This is the right end wall of a sampler's housing. It holds two guide shafts, 12 mm, on which a carriage runs. Sizes run back from the front face, up from the housing's floor, and inward from the wall's outer face.

- Shafts: 21 back, at 274.5 and 179 up. Each end butts on the wall's inner face, 2 in, and has an 8 mm hollow dowel, 1.8 long, over an M5 thread.
- Floor pan: M4 threads at 20 and 85 back, 14 up; its edges stand 24 high.
- Shelf: M3 threads at 20 and 90 back, 153 up.
- Front panel, 1.5 back: M3 screw 225 up, 10.5 in. Rear panel, 104 back: at 60 and 215 up, 10.5 in.
- Outer cap: M3 screws 53 back, 69 and 209 up.
- Lid: its edge comes down to 283 in the wall's plane.
- Moving parts pass close inside: the arm above 242 at the front edge, the carriage's body above 231 from 8 to 34 back, and the rest above 237 at the rear.

Each shaft loads it with up to 20 N; a stalled carriage pushes it outward with 27 N at 248 up. 400 a year.

What matters here is where the shafts sit; the loads are small. A dowel pressed sideways with 20 N bears on 8 x 1.8 mm, under 2 MPa. Aluminium 5052, 2 mm thick, is enough and folds without cracking.

The blank is laser-cut, but the two shaft seats are drilled and reamed to 8.02 in a jig, since a laser edge wouldn't locate a dowel. The upper seat keeps 4.5 of metal under the wall's top edge at 283.

Front and rear edges are folded in by 19.5 and carry clinch nuts for the panels. Both flanges start 27 up, clear of the pan. The front one stops at 236.5, because the arm passes above it, and the rear one at 228.5, below the path of the moving parts. The carriage's body hangs lower, to 231, but runs 4.5 behind the front flange. The outward push of 27 N falls between the two shafts' M5 screws, which hold the wall back. A round knock-out with a cross web lies 22 back, 213 up.

The part in CadQuery (millimetres):

```python
"""Right plate."""

import math
import cadquery as cq

CLEAR = {3: 3.4, 4: 4.5, 5: 5.5}
CLINCH = {3: (4.2, 6.3, 1.5), 4: (5.4, 7.9, 2)}  # self-clinching nut: hole, body, height
BASE_Z = 160
DEPTH = 106
HALF = 191.5
MIDDLE = -DEPTH / 2
FRONT_T = 1.5
COVER_T = 1
PLATE_T = 2
REAR_X = -DEPTH + 2 * COVER_T  # inner face of the rear panel
SLOT_LOW = 242.5
PAN_FLANGE = 24
PLATE_H, PLATE_FLANGE, PLATE_SCREWS = 283, 19.5, [(x, 14) for x in (-20, -85)]
KNOCKOUT_AT, KNOCKOUT_D, KNOCKOUT_WEB = (-22, 213), 11, 2
FRONT_SCREWS = [(181, 225)]
REAR_SCREWS = [(181, h) for h in (60, 215)]
SHELF_H = 163
SHELF_SCREWS = [(x, SHELF_H - 10) for x in (-20, -90)]
OVAL_AT = 69
CAP_SCREWS = (OVAL_AT, 209)
ARM_Z = 418
SHAFT_X = -21
SHAFT_H = (16.5, -79)
DOWEL_D = 8
SHAFT_SEAT = DOWEL_D + 0.02


def block(x0, x1, y0, y1, z0, z1):
    return cq.Workplane("XY").box(abs(x1 - x0), abs(y1 - y0), abs(z1 - z0)).translate(
        ((x0 + x1) / 2, (y0 + y1) / 2, (z0 + z1) / 2)
    )


def drill(plane, points, d, depth, x=0):
    """Holes that go in from these points along the plane's normal, or against it if depth is negative."""
    return cq.Workplane(plane, origin=(x, 0, 0)).pushPoints(points).circle(d / 2).extrude(depth)


def flange(body, x, web, z0, z1, length, t):
    """An edge flange on the upright edge at x, with relief slots beside its two ends.
    web is the way along x into the plate: 1 or -1."""
    outer = 2 * t
    reach = outer + t
    mid = math.sqrt(0.5)
    profile = (
        cq.Workplane("XY", origin=(0, 0, z0))
        .moveTo(x + web * reach, 0)
        .lineTo(x + web * outer, 0)
        .threePointArc((x + web * outer * (1 - mid), -outer * (1 - mid)), (x, -outer))
        .lineTo(x, -length)
        .lineTo(x + web * t, -length)
        .lineTo(x + web * t, -outer)
        .threePointArc((x + web * (outer - t * mid), -outer + t * mid), (x + web * outer, -t))
        .lineTo(x + web * reach, -t)
        .close()
    )
    return body.cut(block(x, x + web * reach, 0, -t, z0 - t, z1 + t)).union(profile.extrude(z1 - z0))


t, start = PLATE_T, PAN_FLANGE + 3
plate = block(REAR_X, -FRONT_T, 0, -t, 0, PLATE_H)
plate = flange(plate, -FRONT_T, -1, start, SLOT_LOW - 6, PLATE_FLANGE, t)
plate = flange(plate, REAR_X, 1, start, SLOT_LOW - 14, PLATE_FLANGE, t)

knockout = (
    cq.Sketch()
    .circle(KNOCKOUT_D / 2)
    .rect(KNOCKOUT_D, KNOCKOUT_WEB, mode="s")
    .rect(KNOCKOUT_WEB, KNOCKOUT_D, mode="s")
)

plate = (
    plate
    .cut(drill("XZ", [(SHAFT_X, ARM_Z - BASE_Z + h) for h in SHAFT_H], SHAFT_SEAT, t))  # reamed in one jig
    .cut(drill("XZ", SHELF_SCREWS, CLEAR[3], t))
    .cut(drill("XZ", [(MIDDLE, h) for h in CAP_SCREWS], CLINCH[3][0], t))
    .cut(drill("XZ", PLATE_SCREWS, CLEAR[4], t))
    .cut(drill("YZ", [(y - HALF, h) for y, h in FRONT_SCREWS], CLINCH[3][0], -t, x=-FRONT_T))
    .cut(drill("YZ", [(y - HALF, h) for y, h in REAR_SCREWS], CLINCH[3][0], t, x=REAR_X))
    .cut(cq.Workplane("XZ").center(*KNOCKOUT_AT).placeSketch(knockout).extrude(t))
)

result = plate
```
